This frame is the base of an outdoor folding chair: it rests on the ground in front, rises at 60 degrees on both sides and ends as the posts of the backrest. Along each side, measured from the seat pivot, the ground contact's axis is 451 mm below, a 6.3 mm link rivet 54 mm above, and the post's end 309 mm above, in a socket with a 22.5 mm bore. A 4.8 mm blind rivet enters the post's rear 22 mm below its end. The pivot bolt's knurled neck is 8.5 to 8.7 mm across. The seat assembly needs 400 mm between the sides. A 20 mm stiffening tube, 1.5 mm thick, lies inside each side from 250 mm below the pivot to 85 mm above. Two floor pads peg in 146 mm either side of the middle, with 4.8 mm pegs and 6.2 mm barbs. The ground pushes up with 833 N a side. The chair stands in rain; 100,000 frames are needed a year.

One tube bent into a U gives both sides and a ground bar without a joint. The socket sets 22 mm outside diameter. The stiffener needs a sliding fit, so the bore is 20.2 mm and the wall 0.9 mm. The tube is ordered with this bore held to ±0.1 mm and its inner weld bead cut away, or the stiffener could jam.

The bare tube is enough outside the stiffener. At its lower end the moment is 833 N × 100.5 mm = 84 N·m, which gives 277 MPa in S355 steel with a yield of 355 MPa.

The bends have a 40 mm radius on the axis and are made over a mandrel because the wall is thin. They leave 342 mm of straight bar for the pads.

The 8.4 mm pivot holes, into which the bolt's neck bites, and the 6.7 mm rivet holes are drilled straight across both sides once the stiffeners are in, so they line up. The post holes are 5.1 mm and go through the rear wall only; powder coat narrows them, and the 4.8 mm rivet must still enter. Two 5 mm holes under the bar take the pegs, and a 4 mm one drains it.

CAD program (FreeCAD, mm):

```python
"""Front frame, lying flat: the ground bar's axis is at x = 0, the sides run along +x, and z points to the chair's front."""

import math

import FreeCAD as App
import Part
from FreeCAD import Vector

TUBE, BEND_R = 22, 40
TUBE_WALL = 0.9
DRAIN = 4
LEG_Y = 211  # half the distance between the legs
SEAT_PIVOT_AT = 451  # along the front leg, from the ground bar
AB = 54
PAD_Y = 146
PEG_HOLE = 5
BACK_AT = 237  # from the seat pivot
SOCKET_DEPTH = 72
BACK_RIVET_AT = 50
RIVET_HOLE = 6.7
SHOULDER_HOLE = 8.4
POST_HOLE = 5.1  # takes the blind rivet once the post is coated
FAR = 600  # a length that runs through the whole chair
FRONT_L = SEAT_PIVOT_AT + BACK_AT + SOCKET_DEPTH
POST_RIVET_AT = SEAT_PIVOT_AT + BACK_AT + BACK_RIVET_AT
LEG_HOLES = [(0, SHOULDER_HOLE), (AB, RIVET_HOLE)]  # from the seat pivot
FRONT_HOLES = [(SEAT_PIVOT_AT + x, hole) for x, hole in LEG_HOLES]


def u_frame(half, bar, end, wall, holes):
    """A U of tube in the XY plane, open toward +x, with holes (x, diameter) across both legs."""
    mid = BEND_R * (1 - math.sqrt(0.5))
    p1 = Vector(end, -half, 0)
    p2 = Vector(bar + BEND_R, -half, 0)
    p3 = Vector(bar, -half + BEND_R, 0)
    p4 = Vector(bar, half - BEND_R, 0)
    p5 = Vector(bar + BEND_R, half, 0)
    p6 = Vector(end, half, 0)
    path = Part.Wire(
        [
            Part.LineSegment(p1, p2).toShape(),
            Part.Arc(p2, Vector(bar + mid, -half + mid, 0), p3).toShape(),
            Part.LineSegment(p3, p4).toShape(),
            Part.Arc(p4, Vector(bar + mid, half - mid, 0), p5).toShape(),
            Part.LineSegment(p5, p6).toShape(),
        ]
    )
    outer, inner = [
        path.makePipeShell(
            [Part.Wire([Part.makeCircle(r, p1, Vector(1, 0, 0))])], True, False
        )
        for r in (TUBE / 2, TUBE / 2 - wall)
    ]
    frame = outer.cut(inner)
    for x, hole in holes:
        frame = frame.cut(
            Part.makeCylinder(hole / 2, FAR, Vector(x, -FAR / 2, 0), Vector(0, 1, 0))
        )
    return frame


def leg_frame(length, wall, holes):
    """A leg frame, with a drain and two peg holes under its ground bar."""
    drain = Part.makeCylinder(DRAIN / 2, TUBE, Vector(0, 0, 0), Vector(-1, 0, 0))
    pegs = [
        Part.makeCylinder(PEG_HOLE / 2, TUBE, Vector(0, y, 0), Vector(-1, 0, 0))
        for y in (-PAD_Y, PAD_Y)
    ]
    return u_frame(LEG_Y, 0, length, wall, holes).cut([drain] + pegs)


post_holes = [
    Part.makeCylinder(POST_HOLE / 2, TUBE, Vector(POST_RIVET_AT, y, 0), Vector(0, 0, -1))
    for y in (-LEG_Y, LEG_Y)
]

result = leg_frame(FRONT_L, TUBE_WALL, FRONT_HOLES).cut(post_holes)
Part.show(result)
```
